Needed: 100 a year of the middle segment of a drone's right wing, as light as possible. Datum: x outboard from the aircraft's centreline, y behind its nose, z up from the chord plane, mm.
- Span x 309 to 444. Given section, 10.5% thick: chord 201 from y 287 at the inner end, 179 from y 296 at the outer.
- Rotor boom, 29 wide, centred on x 309, is bonded here up to y 326 and reaches y 353 inside the skin. Its rotor lifts 15.6 N at y 182.
- A duct under the boom, 20 wide, brings the rotor's cables up through the lower skin between y 326 and y 340.
- Carbon tubes along x at z 4: 10 mm at y 318, ending at x 400; 6 mm at y 345, right through.
- Next segment: 4 mm peg, 3 long, at y 410, z 4.
- Aileron hinge line from y 435 to y 424 at z 3.5, with flexible leaves 20 wide, 25 long and 0.15 thick at x 338 and 398.
- A servo cable passes the outer end at y 392, z 6.
- Lift on everything outboard of x 309: about 11 N.

Two carbon tubes carry the bending, so the print only has to keep its shape and hold them. It is foaming PLA with a 0.85 mm skin, standing on its 1 mm outer rib.

Each tube has a sleeve with walls of about 0.85 mm on a 0.9 mm web between the skins. The 10.3 mm bore narrows to 8 mm at x 400.4, which gives the larger tube a stop.

The boom pulls hardest on the wing, as its rotor is 136 mm ahead of the larger tube. The section is cut away for it up to y 326, with 0.2 mm for glue at its flank. A 1.7 mm rib there runs back to the second tube, so the boom is bonded to a full-depth face.

At the hinge, a 1 mm wall closes the segment. Pads 2.4 mm thick hold slots of 0.35 mm for the leaves, widened to 0.8 mm at the hinge line so that the leaves can bend. Two 3 mm breathers open the closed cells.

The servo cable's hole in the outer rib is 14 x 9 mm, from z 1 to z 10. A hole 10 mm high would reach z 11 and leave only about 0.25 mm of the upper skin near y 396, where the surface is at z 11.25; 9 mm leaves the skin its full 0.85 mm.

The part in build123d (millimetres):

```python
"""Right wing 2, mirrored from the left one: outboard is -x here."""

import math
from functools import cache
from build123d import *

ADD, CUT, KEEP = Mode.ADD, Mode.SUBTRACT, Mode.INTERSECT
FAR = 1100
SKIN = 0.85
RIB, SPAR_FRAME = 1.0, 1.7
WEB = 0.9
SLIDE_FIT = 0.3
GLUE_FIT = 0.2
END_ROOM = 0.4  # at each end of a sawn tube
PEG_D, PEG_L = 4, 3  # locate the glued seams
BREATHER_D = 3  # opens a closed cell
WING_FOIL = ((0.024, 0.047, 0.143, 0.076, 0.053), (-0.02, -0.033, -0.029, -0.02, -0.009))
TRAILING_EDGE = 1.0
JOINT_X, ROOT_PLATE = 150, 1
POD_X, ROOT_X = JOINT_X - ROOT_PLATE, JOINT_X + ROOT_PLATE
BOOM_X, WING_SEAM, TIP_X = 309, 444, 579
ROOT_CHORD, TIP_CHORD = (276, 503), (305, 462)
MAIN_SPAR_D, MAIN_SPAR_L, MAIN_SPAR_Y = 10, 800, 318
OUTER_SPAR_D = 6
OUTER_SPAR_Y = 345
SPAR_Z = 4
SERVO_WAY = (392, 5.5, 14, 9)  # cable hole: y, z, length, height; 10 high would cut into the upper skin
WING_PEG_Y = 410
BOOM_W = 29
BOOM_BACK = 326
NOTCH_X = (BOOM_X - BOOM_W / 2 - GLUE_FIT, BOOM_X + BOOM_W / 2 + GLUE_FIT)  # the wing's ribs on both sides of the boom
DUCT_W = 20
AILERON_X = (BOOM_X, 558)
AILERON_AT = (456, 423, 3.5)
AILERON_SWEEP = -4.5
AILERON_LEAVES = (-118, -58, 72)
HINGE_GAP = 0.8
NOSE_FLAT = 1.2
LEAF_W, LEAF_L, LEAF_T = 20, 25, 0.15
LEAF_FREE, LEAF_MOUTH = 4, 0.8  # the unglued length that bends: 1.1% strain and 9 N mm at 35 degrees
AILERON_HINGE = Pos(AILERON_AT) * Rot(0, 0, AILERON_SWEEP)
X = Vector(1, 0, 0)
ALL = (-FAR, FAR)


def about(middle, width):
    return middle - width / 2, middle + width / 2


def block(xs, ys, zs, mode=ADD, at=Pos()):
    """A box between three pairs of limits."""
    low, high = zip(*map(sorted, (xs, ys, zs)))
    add(at * Solid.make_box(*(b - a for a, b in zip(low, high)), Plane(low)), mode=mode)


def pin(start, way, d, length, mode=ADD, at=Pos()):
    """A round boss, or with CUT a bore."""
    add(at * Solid.make_cylinder(d / 2, length, Plane(start, z_dir=way)), mode=mode)


def prism(plane, points, span, mode=ADD, at=Pos()):
    """A polygon on a plane, extruded between two offsets."""
    face = Face(Wire.make_polygon([plane.from_local_coords((u, v, span[0])) for u, v in points]))
    add(at * Solid.extrude(face, plane.z_dir * (span[1] - span[0])), mode=mode)


def peg_hole(foot, way):
    pin(foot, way, PEG_D + GLUE_FIT, PEG_L + END_ROOM, CUT)


def foil(x, front, back, factor=1, shape=WING_FOIL):
    upper, lower = ([h * (back - front) * factor for h in side] for side in shape)
    return (x, front, back, 0, *upper, TRAILING_EDGE / 2, *lower, -TRAILING_EDGE / 2)


def wing_row(x):
    return foil(x, *(a + (b - a) * (x - ROOT_X) / (TIP_X - ROOT_X) for a, b in zip(ROOT_CHORD, TIP_CHORD)))


def spot(row, t):
    """A point of a section: t is 0 at the leading edge, 1 at the upper and -1 at the lower trailing edge."""
    heights, t = (row[3], *(row[4:10] if t > 0 else row[10:])), abs(t)
    z = sum(math.comb(6, i) * t ** i * (1 - t) ** (6 - i) * h for i, h in enumerate(heights))
    return Vector(row[0], row[1] + (row[2] - row[1]) * t * t, z)


def outline(row):
    ys = [row[1] + (row[2] - row[1]) * i * (i - 1) / 30 for i in range(7)]
    upper, lower = ([(row[0], y, z) for y, z in zip(ys, (row[3], *side))] for side in (row[4:10], row[10:]))
    return Wire([Edge.make_bezier(*upper), Edge.make_line(upper[-1], lower[-1]), Edge.make_bezier(*lower[::-1])])


def inset(row, wall, nose, tail, next_row=None):
    """The section a wall further in, from `nose` behind the leading edge to `tail` before the trailing edge."""
    chord, count = row[2] - row[1], 14
    first, last = math.sqrt(nose / chord), math.sqrt(1 - tail / chord)

    def inside(t):
        span = spot(next_row, t) - spot(row, t) if next_row else X
        p = spot(row, t) - span.cross(spot(row, t + 0.01) - spot(row, t - 0.01)).normalized() * wall
        return p if 0 < row[0] < POD_X else Vector(row[0], p.Y, p.Z)

    upper, lower = ([inside(s * (first + (last - first) * k / count)) for k in range(count + 1)] for s in (1, -1))
    curves = [Edge.make_spline(points, parameters=list(range(count + 1))) for points in (upper, lower[::-1])]
    front = [Edge.make_line(lower[0], upper[0])] if nose else []
    return Wire([curves[0], Edge.make_line(upper[-1], lower[-1]), curves[1], *front])


def panel(row, *span):
    return Solid.make_loft([outline(row(x)) for x in span], True)


def panel_room(row, *span):
    return Solid.make_loft([inset(row(x), SKIN, 2, 11) for x in span], True)


def cut_cable_ways(span, ways):
    for y, z, long, high in ways:
        with BuildSketch(Plane.YZ.offset(span[0])) as hole, Locations((y, z)):
            RectangleRounded(long, high, 3)
        extrude(hole.sketch, amount=span[1] - span[0], mode=CUT)


def leave_spar_sleeve(y, d, span=(0, FAR)):
    block(span, about(y, WEB), ALL, CUT)
    pin((span[0], y, SPAR_Z), X, d + SLIDE_FIT + 2 * SKIN, span[1] - span[0], CUT)


def leave_boom_rib(face, side, back):
    """The rib that a flank of the boom is glued to, from the leading edge to a spar's web."""
    block((face, face + side * SPAR_FRAME), (0, back), ALL, CUT)


def leave_pad(x, width, reach, zs, hinge):
    """Solid round a slot at the hinge, with ends at 45 degrees."""
    prism(Plane.XY, [(x - width / 2 - abs(reach), 0), (x - width / 2, reach), (x + width / 2, reach), (x + width / 2 + abs(reach), 0)], zs, CUT, hinge)


def cut_leaf_slots(leaves, hinge):
    for x in leaves:
        block(about(x, LEAF_W + 1), about(0, LEAF_L + 1), about(0, LEAF_T + GLUE_FIT), CUT, hinge)
        block(about(x, LEAF_W + 1), about(0, LEAF_FREE), about(0, LEAF_MOUTH), CUT, hinge)


def behind_hinge(hinge, span, wall=0):
    with BuildPart() as bay:
        block(ALL, (-HINGE_GAP - wall, 100), about(0, 60), at=hinge)
        block((span[0] - wall, span[1] + wall), ALL, ALL, KEEP)
    return bay.part


def cut_boom_notch():
    block(NOTCH_X, (0, BOOM_BACK), ALL, CUT)
    block(about(BOOM_X, DUCT_W - 3), (0, OUTER_SPAR_Y - 5), (-FAR, 0), CUT)


@cache
def make_left_wing_2():
    with BuildPart() as room:
        add(panel_room(wing_row, BOOM_X - 1, WING_SEAM - RIB))
        add(behind_hinge(AILERON_HINGE, AILERON_X, RIB), mode=CUT)
        leave_spar_sleeve(MAIN_SPAR_Y, MAIN_SPAR_D)
        leave_spar_sleeve(OUTER_SPAR_Y, OUTER_SPAR_D, (NOTCH_X[1], FAR))
        leave_boom_rib(NOTCH_X[1], 1, OUTER_SPAR_Y)
        for x in AILERON_LEAVES[:2]:
            leave_pad(x, LEAF_W + 3, -LEAF_L / 2 - 1.5, about(0, 2 * NOSE_FLAT), AILERON_HINGE)
    with BuildPart() as wing:
        add(panel(wing_row, BOOM_X, WING_SEAM))
        add(behind_hinge(AILERON_HINGE, AILERON_X), mode=CUT)
        add(room.part, mode=CUT)
        pin((0, MAIN_SPAR_Y, SPAR_Z), X, MAIN_SPAR_D + SLIDE_FIT, MAIN_SPAR_L / 2 + END_ROOM, CUT)
        pin((0, MAIN_SPAR_Y, SPAR_Z), X, MAIN_SPAR_D - 2, FAR, CUT)
        pin((0, OUTER_SPAR_Y, SPAR_Z), X, OUTER_SPAR_D + GLUE_FIT, FAR, CUT)
        cut_cable_ways((WING_SEAM - RIB, WING_SEAM), [SERVO_WAY])
        peg_hole((WING_SEAM, WING_PEG_Y, SPAR_Z), -X)
        for y in about(MAIN_SPAR_Y, 20):
            pin((WING_SEAM, y, 2), -X, BREATHER_D, RIB, CUT)
        cut_boom_notch()
        cut_leaf_slots(AILERON_LEAVES[:2], AILERON_HINGE)
    return wing.part


piece = make_left_wing_2()

with BuildPart() as part:
    add(piece)
    mirror(about=Plane.YZ, mode=Mode.REPLACE)

result = part.part
```
